This nut presses a pack of slipping discs on a spool and so sets how hard an exoskeleton can pull a patient's fingers. The therapist turns it by hand. Datum: the springs' outer seat; outward is positive.

- Two disc springs, 20 mm outside and 10.2 bore, press with 164 N when squeezed 0.4 mm in all.
- They sit on a 10 mm arbor that ends at +0.8 mm. An M8 × 0.5 thread runs from +1.9 to +5.8, with a nylon locking pellet at +3.6.
- The pack's last plate, 26 mm across, lies at −2.9 mm. A 20.5 mm pressure plate lies between it and the springs. It is ground to suit each pack, until a finger's disc slips at 33 to 37 N with the nut home.
- Settings must be repeatable. One turn back must free the pack, with the springs still on the arbor.
- Room: 38 mm diameter; outward 2 mm, or 5.4 mm within 14 mm diameter.
- 30 a year.

Everything here is round about one thread, so the nut is turned, in 7075 aluminium, and anodised black.

A counterbore of 10.2 mm, 0.8 mm deep, goes over the arbor and stops on its end. That fixes the highest setting at 0.4 mm of squeeze. One turn back is 0.5 mm, which frees the springs, and the arbor still reaches 0.3 mm into the nut, so they can't drop off it.

A 21 mm recess holds the springs and clears the pressure plate. The rim is 36 mm across and 2.5 mm thick, for the fingers, and stands 0.6 mm off the last plate. Behind the recess the rim alone would leave a floor of 0.2 mm, so a 25 mm boss thickens it to 1.5. A 12 mm boss carries the thread out to +4.8, over the pellet.

Six dots on the outer face mark sixths of a turn, 0.083 mm each.

The model, in CadQuery:

```python
"""Release nut. The spool's right flange, from the floor of its recess; its rim is knurled. It sets the force for the patient, and the nylon pellet in the shaft's thread keeps it set.
Home on the arbor's end, a finger's disc slips at 37 N and the thumb's, which is smaller, at 41 N, the most that can be set; one, two and three dots back, a finger's slips at 31, 24 and 17 N, and the thumb's about a tenth higher. A whole turn back frees all five, with both springs still on the arbor."""

import cadquery as cq

SPOOL_D = 36
SPOOL_FLANGE = 2.5
SPOOL_EDGE = 0.6
PRESSURE_PLATE_T = 1
PACK_PLAY = 0.2
ARBOR_D = 10
ARBOR_PAST = 0.8
DISC_SPRING = (20, 10.2, 0.5, 0.95)  # DIN 2093 C, two in series: outside, bore, thickness, height as fitted (1.15 free), where they give 164 N
NUT_THREAD = 8
NUT_GAP = 0.6
NUT_RECESS = 21
NUT_BOSSES = ((25, 1.5), (12, 4.8))
NUT_TICKS, NUT_TICK_PCD, NUT_TICK_D, NUT_TICK_DEPTH = 6, 30, 1.5, 0.5  # dots in its outer face, read against the pin through the gear on the same shaft


def half_section(*corners):
    """The section of a turned piece from its corners (diameter, z), ready to revolve about Z."""
    return cq.Workplane("XZ").polyline([(d / 2, z) for d, z in corners]).close()


def flange_rim(z):
    """Corners of the rim of a flange that begins at z."""
    return [(SPOOL_D - 2 * SPOOL_EDGE, z), (SPOOL_D, z + SPOOL_EDGE), (SPOOL_D, z + SPOOL_FLANGE - SPOOL_EDGE), (SPOOL_D - 2 * SPOOL_EDGE, z + SPOOL_FLANGE)]


NUT_FACE = NUT_GAP - PRESSURE_PLATE_T - 2 * DISC_SPRING[3]

(wide, low), (narrow, high), pilot = *NUT_BOSSES, ARBOR_D + PACK_PLAY
nut = half_section(
    (NUT_THREAD, ARBOR_PAST), (pilot, ARBOR_PAST), (pilot, 0), (NUT_RECESS, 0), (NUT_RECESS, NUT_FACE),
    *flange_rim(NUT_FACE),
    (wide, NUT_FACE + SPOOL_FLANGE), (wide, low), (narrow, low), (narrow, high), (NUT_THREAD, high),
).revolve(360, (0, 0, 0), (0, 1, 0))

dots = (
    cq.Workplane("XY", origin=(0, 0, NUT_FACE + SPOOL_FLANGE))
    .polarArray(NUT_TICK_PCD / 2, 0, 360, NUT_TICKS)
    .circle(NUT_TICK_D / 2)
    .extrude(-NUT_TICK_DEPTH)
)

result = nut.cut(dots)
```
